- Closes the end of a carbon tube, bore 23 mm, on an outdoor aircraft, and keeps the cable plugs inside from rattling. It sits 40 mm deep, within a finger's reach.
- Passing through it, all parallel to the tube: two power plugs, 10.2 × 5.2 mm and 18 mm long, with two corners cut by 1.6 mm; two signal plugs, 6.5 × 4 mm and 14 mm long, with two corners cut by 1.2 mm; two lamp leads, 3 mm across.
- The plugs must stay put. The lamp leads must slide by about 20 mm when the aircraft is folded.
- The cables already have their plugs on when the piece is fitted, and it must come out again for repairs.
- Rain may reach it from outside; there is no pressure.
- 300 a year.

Six things have to share a 23 mm bore, so the packing decides the shape. The two power plugs stand upright side by side above the middle, the signal plugs lie flat below them, and the round leads take the gaps left and right. The thinnest web, at the rim, is about 1.4 mm, enough for soft foam that the tube supports.

Closed-cell foam keeps water out and grips without tools. The disc is 24 mm across, 1 mm over the bore, so it holds by its own squeeze. The openings have the plugs' own outlines, cut corners included, and they tighten as the disc is pressed in. At 3 mm thick it grips only a short length of each lead, so the lamp leads can still slide.

It is laser-cut from sheet, which needs no tool. A knife then slits it from each opening to the rim, so finished cables are laid in sideways.

The model, in CadQuery:

```python
"""Tube bung. Holds the arms' plugs and shuts the cross tube; the lamps' leads slide in it. y points up in the product."""

import cadquery as cq

X, Y, Z = (1, 0, 0), (0, 1, 0), (0, 0, 1)
BOTH = (-1, 1)
TUBE_BORE = 23
BUNG_T = 3
SQUEEZE = 1
LEAD_D = 3
HARNESS_WAY, SIGNAL_WAY, LEAD_WAY = (3.5, 3.1), (4.1, -5.6), (9.1, 0.5)  # their x and y in the bung
XT30 = (10.2, 5.2, 18)
SIGNAL_PAIR = (6.5, 4, 14)


def keyed(size):
    """The outline of a plug, with the two cut corners that key it."""
    return cq.Sketch().rect(*size[:2]).vertices("<X").chamfer(0.3 * size[1]).reset()


def bung_seats(z=0):
    """The places of a side's two harness plugs and two signal plugs."""
    return [[cq.Plane((s * x, y, z), long, Z) for s in BOTH] for (x, y), long in ((HARNESS_WAY, Y), (SIGNAL_WAY, X))]


# a knife slits it from each hole to the rim
bung = (
    cq.Workplane("XY")
    .circle((TUBE_BORE + SQUEEZE) / 2)
    .extrude(BUNG_T)
    .faces(">Z")
    .workplane(origin=(0, 0, 0))
    .pushPoints([(s * LEAD_WAY[0], LEAD_WAY[1]) for s in BOTH])
    .hole(LEAD_D)
)
for seats, size in zip(bung_seats(), (XT30, SIGNAL_PAIR)):
    for seat in seats:
        bung = bung.cut(cq.Workplane(seat).placeSketch(keyed(size)).extrude(BUNG_T))

result = bung
```
